- Carries the rubber-like bumper that ends a forearm's swing at the elbow.
- Fixed to: the flat side of a steel block, 60 mm from the elbow's axis. The face is 120 mm wide and 35 mm high.
- Bumper: a sleeve 56 mm in diameter and 30 mm high. It stands level with the block's top, its axis 98 mm from the elbow's, on a shoulder screw with an M16 thread 22 mm long.
- Impact: about 6 kN from either direction. The forearm's lobe meets the bumper from 12 to 30 mm above the block's top, so the blow's middle is at 21 mm. It comes 26° off square: 5.4 kN sideways and 2.6 kN outward from the elbow.
- Number: 40 a year.

A blow of 6 kN arrives 38 mm out from the block and 21 mm above the ear, 5.4 kN of it sideways and 2.6 kN outward, so the ear is both bent and twisted. It is a 20 mm plate with a root 70 mm wide that tapers to a round nose of radius 20. At the root, 5.4 kN × 38 mm gives only 13 N/mm² in bending, and the outward 2.6 kN, 31 mm above the plate's middle, adds 17. The thickness is there for this outward push, for the twist (about 22 N/mm² at the root, 34 beside the screw) and for the thread: the shoulder screw gets 15 mm of M16 engagement in the plate, without a nut.

The nose is smaller than the 56 mm bumper and stays under it.

Its top is flush with the block, which puts the bumper at the right height without a spacer. That leaves 15 mm of the block's face below for the lower weld.

S355 plate is laser-cut, tapped, welded on and painted with the housing.

CAD program (build123d, mm):

```python
"""Stop ear. The origin is on the bumper's axis, at the ear's underside; the block's face is at x = -38 and its top at z = 20."""

import math
from build123d import *

ELBOW_TUBE = (120, 120, 2.5)
BUMPER_R = 98
EAR_ROOT, EAR_R, EAR_T = 70, 20, 20


def tangent(point, centre, radius, side):
    """Where a line from the point touches the circle."""
    away = Vector(point) - Vector(centre)
    return Vector(centre) + away.normalized().rotate(Axis.Z, side * math.degrees(math.acos(radius / away.length))) * radius


root = ELBOW_TUBE[0] / 2 - BUMPER_R
with BuildPart() as ear:
    with BuildSketch():
        with BuildLine():
            a, b = (tangent((root, side * EAR_ROOT / 2), (0, 0), EAR_R, -side) for side in (1, -1))
            Polyline(a, (root, EAR_ROOT / 2), (root, -EAR_ROOT / 2), b)
            ThreePointArc(b, (EAR_R, 0), a)
        make_face()
    extrude(amount=EAR_T, dir=(0, 0, 1))
    Hole(16 / 2)

result = ear.part
```
